Liquid that runs down behind a row of tube fittings has to end in a tray, not on the cabinet. It is what leaks from a DNA synthesizer: acetonitrile, and acid, iodine and other reagents in organic solvents, commonly dichloromethane among them. This plate stands between the cabinet's front and the valve block. Datum: middle of the block's width on the cabinet's face, at the height of the block's two M4 mounting screws; these pass through at x = ±93.

The block is 196 wide and reaches from 5 below the screws to 22 above. Solenoids hang below it; their nearest surfaces are 7.65 from the cabinet's face. The block's rear face is 2 from the cabinet. The tray's inside begins 3 in front of the cabinet, 52 below the screws. Tube holes with rubber rims begin 69 above the screws. The plate is pinched by the screws and carries no other load. Yearly need: 30.

A flat plate would drip within 2 mm of the cabinet, behind the tray's inside edge. So the lower edge is bent forward by 30° into a lip 8.5 long, which lets drops fall about 5 to 6.5 out, inside the tray. It still clears the solenoids by about 1.

The plate is bare stainless steel 304, 2 mm thick, the full gap between cabinet and block, laser cut and bent once. It is as wide as the block, 196. The flat is 68 high: it ends 3 below the block, so the bend stays free of it, and rises 38 above the block to shield the cabinet behind the fittings, 9 short of the rubber rims. Two 4.5 holes pass the mounting screws. Powder-coated DC01 would not last here: dichloromethane strips the coating, acetonitrile can soften it, and acid and iodine then attack the steel. Left standing, they can pit stainless steel 304 too, so leaks are still to be wiped off.

CAD program (build123d, mm):

```python
"""Back plate, stainless steel 304, uncoated. The origin is the middle of the flat's rear face, 26 above the brief's datum; y points up, z out of the cabinet."""

from build123d import *

X = Vector(1, 0, 0)
Y = Vector(0, 1, 0)
CUT = Mode.SUBTRACT
CLEARANCE = {2.5: 2.9, 3: 3.4, 4: 4.5, 5: 5.5}
DEPTH = 298
SHEET = 1.5
BACK_PLATE, BACK_PLATE_T, BACK_PLATE_Z = (196, 68), 2, 230
DRIP_LIP, DRIP_LIP_ANGLE = 8.5, 30  # the back plate's lower edge drips into the tray
PLATE_T, RETAINER_T = 7, 10
LOWER_W = 36
LOWER_TOP = 226
LOWER_T = 10
LOWER_MOUNT_X = 93


def at(point, out, across=None):
    """A place at point whose z points along out."""
    return Location(Plane(origin=point, x_dir=across, z_dir=out))


def seen_from(origin, group):
    return [origin.inverse() * place for place in group]


def front(x, z, y=0):
    return at((x, y, z), -Y, X)


def rear(x, z, y=DEPTH):
    return at((x, y, z), Y, -X)


FLIP = Rot(180, 0, 0)
LOWER = Pos(0, -BACK_PLATE_T - LOWER_W / 2, LOWER_TOP - PLATE_T - LOWER_T) * FLIP
lower_mount_screws = [rear(side * LOWER_MOUNT_X, LOWER.position.Z - RETAINER_T / 2, SHEET) for side in (-1, 1)]


def pierce(group, d, reach=16):
    """Holes through a sheet at these places."""
    with Locations(*group):
        Cylinder(d / 2, reach, mode=CUT)


def folded_strip(plane, top, t, folds, length):
    """A strip whose section runs down plane from top and is folded toward +x: folds are a flat's length, then in turn a bend's angle and the next flat's."""
    with BuildPart() as strip:
        with BuildSketch(plane):
            with BuildLine():
                edge = PolarLine((0, top), folds[0], -90)
                for angle, flat in zip(folds[1::2], folds[2::2]):
                    edge = JernArc(edge @ 1, edge % 1, 2 * t, angle)
                    edge = PolarLine(edge @ 1, flat, direction=edge % 1)
                offset(amount=t, side=Side.LEFT)
            make_face()
        extrude(amount=length / 2, both=True)
        fillet(strip.edges().filter_by(GeomType.LINE).group_by(SortBy.LENGTH)[0], 1)
    return strip.part


with BuildPart() as plate:
    add(folded_strip(Plane.ZY, BACK_PLATE[1] / 2, BACK_PLATE_T, (BACK_PLATE[1], DRIP_LIP_ANGLE, DRIP_LIP), BACK_PLATE[0]))
    pierce(seen_from(front(0, BACK_PLATE_Z), lower_mount_screws), CLEARANCE[4])

result = plate.part
```
